We need the driven wheel for a light solar toy that runs on smooth floors. Its turning should be visible from across a room, and it should weigh little, since the whole robot may weigh only 90 g.

The axle is a plain 2 mm rod, 35.5 mm above the floor. Take its end as zero. Inboard, the nearest gear part begins at 9.7 mm. Outboard there is 10 mm of room. No bare rod end may be left exposed, and the wheel should find its own depth when a child pushes it on.

One wheel may carry the full 0.9 N. The drive gives up to 2.5 mN·m at the start and turns the wheel at about 270 rpm. The same wheel fits left and right: 200,000 a year.

The axle height sets the diameter at 71 mm. Loads are tiny, so the wheel can be open. I mould it in polypropylene, which is light and stretches over the rod without cracking.

A flat rim 2 mm thick is slotted into two rings. Eight paddles, 10 mm wide and 1.4 mm thick, cross it; they catch the eye and stiffen the thin rim sideways. They stop 1 mm inside the rolling edge, so the wheel runs on a smooth ring. Eight slim spokes and a small inner ring tie them to the hub.

The hub's bore is blind and 7 mm deep, so its floor sets the depth and covers the rod's end, apart from a 1 mm air vent. The last 2.4 mm is 1.94 mm and grips; a 2.03 mm guide with a wide mouth leads the rod in. The mould parts through the middle of the rim, with draft both ways on the paddles, spokes, inner ring and hub. The rim's slots and small holes are straight; at only 2 mm deep they still release.

The part in build123d (millimetres):

```python
"""Paddle wheel. Parted at z = 0; the long hub, toward -Z, takes the axle. The axle's end, the brief's zero, is at z = 2; inboard is -Z."""

from math import cos, radians, sin, tan
from build123d import *

PUSH_D = 1.94  # grips a rod
GUIDE_D = 2.03  # a hub slides on this part of its bore, which keeps it square
WHEEL_GRIP = 2.4
VENT_D = 1  # in the floor of a blind bore
LEAD_IN = 0.3
DRAFT = 1
WHEEL_D, RING_T, RING_EDGE_R = 71, 2, 0.7
RING_BORE_R, RING_SLOT_R, RING_SLOT_ANGLE, RING_SLOT_CORNER = 25, (27.5, 32.5), 24, 0.5
RING_HOLE_D, RING_HOLE_R, RING_HOLE_ANGLE = 1.2, 30, 6.5
PADDLES, PADDLE_R, PADDLE_W, PADDLE_T, PADDLE_EDGE_R = 8, (15, 34.5), 10, 1.4, 0.45
SPOKE_W, SPOKE_T, CAGE_R = 3.6, 1.2, (8.5, 9.8)
HUB_D, HUB_IN, HUB_OUT, HUB_DRAFT, HUB_LEAD_IN = 6, 5, 3.5, 3, 0.6
HUB_BORE = 7  # the axle reaches past the rings' plane and stops on its floor


def polar(radius, angle):
    return radius * cos(radians(angle)), radius * sin(radians(angle))


def push_bore(grip, mouth, end, lead_in=LEAD_IN):
    """A hub's bore along Z, to be subtracted: a lead-in, a guide, and at the far end a short length that grips."""
    way = 1 if end > mouth else -1
    tight = end - way * grip
    with BuildPart() as tool:
        with BuildSketch(Plane.XZ):
            entry = [(0, mouth), (GUIDE_D / 2 + lead_in, mouth), (GUIDE_D / 2, mouth + way * lead_in), (GUIDE_D / 2, tight - way * LEAD_IN)]
            Polygon(*entry, (PUSH_D / 2, tight), (PUSH_D / 2, end), (0, end), align=None)
        revolve(axis=Axis.Z)
    return tool.part


def drafted_block(length, width, radius, height, angle=DRAFT):
    """A round-cornered block on z = 0 whose sides lean in."""
    with BuildPart() as block:
        with BuildSketch():
            RectangleRounded(length, width, radius)
        extrude(amount=height)
        draft(block.faces().sort_by(Axis.Z)[1:-1], Plane.XY, angle)
    return block.part


slot_start = (360 / PADDLES - RING_SLOT_ANGLE) / 2
with BuildPart() as wheel:
    # the two rings, joined at each paddle
    with BuildSketch(Plane.XZ):
        with Locations(((RING_BORE_R + WHEEL_D / 2) / 2, 0)):
            RectangleRounded(WHEEL_D / 2 - RING_BORE_R, RING_T, RING_EDGE_R)
    revolve(axis=Axis.Z)
    with BuildSketch() as slot:
        with BuildLine():
            for radius in RING_SLOT_R:
                CenterArc((0, 0), radius, slot_start, RING_SLOT_ANGLE)
            for angle in (slot_start, slot_start + RING_SLOT_ANGLE):
                Line(*[polar(radius, angle) for radius in RING_SLOT_R])
        make_face()
        fillet(slot.vertices(), RING_SLOT_CORNER)
        with Locations(polar(RING_HOLE_R, RING_HOLE_ANGLE), polar(RING_HOLE_R, -RING_HOLE_ANGLE)):
            Circle(RING_HOLE_D / 2)
    openings = extrude(amount=RING_T, both=True, mode=Mode.PRIVATE)
    with PolarLocations(0, PADDLES):
        add(openings, mode=Mode.SUBTRACT)
    # paddles and spokes
    for (inner, outer), width, thick in ((PADDLE_R, PADDLE_W, PADDLE_T), ((HUB_D / 2 - SPOKE_T / 2, PADDLE_R[0] + SPOKE_T), SPOKE_W, SPOKE_T)):
        half_blade = drafted_block(outer - inner, thick, PADDLE_EDGE_R, width / 2)
        with PolarLocations((inner + outer) / 2, PADDLES):
            add([half_blade, half_blade.mirror(Plane.XY)])
    # inner ring and hub
    with BuildSketch(Plane.XZ):
        (inner, outer), half = CAGE_R, SPOKE_W / 2
        lean, hub_lean = half * tan(radians(DRAFT)), tan(radians(HUB_DRAFT))
        Polygon((inner, 0), (inner + lean, -half), (outer - lean, -half), (outer, 0), (outer - lean, half), (inner + lean, half), align=None)
        Polygon((0, -HUB_IN), (HUB_D / 2 - HUB_IN * hub_lean, -HUB_IN), (HUB_D / 2, 0), (HUB_D / 2 - HUB_OUT * hub_lean, HUB_OUT), (0, HUB_OUT), align=None)
    revolve(axis=Axis.Z)
    add(push_bore(WHEEL_GRIP, -HUB_IN, HUB_BORE - HUB_IN, HUB_LEAD_IN), mode=Mode.SUBTRACT)
    Cylinder(VENT_D / 2, 2 * HUB_OUT, mode=Mode.SUBTRACT)

result = wheel.part
```
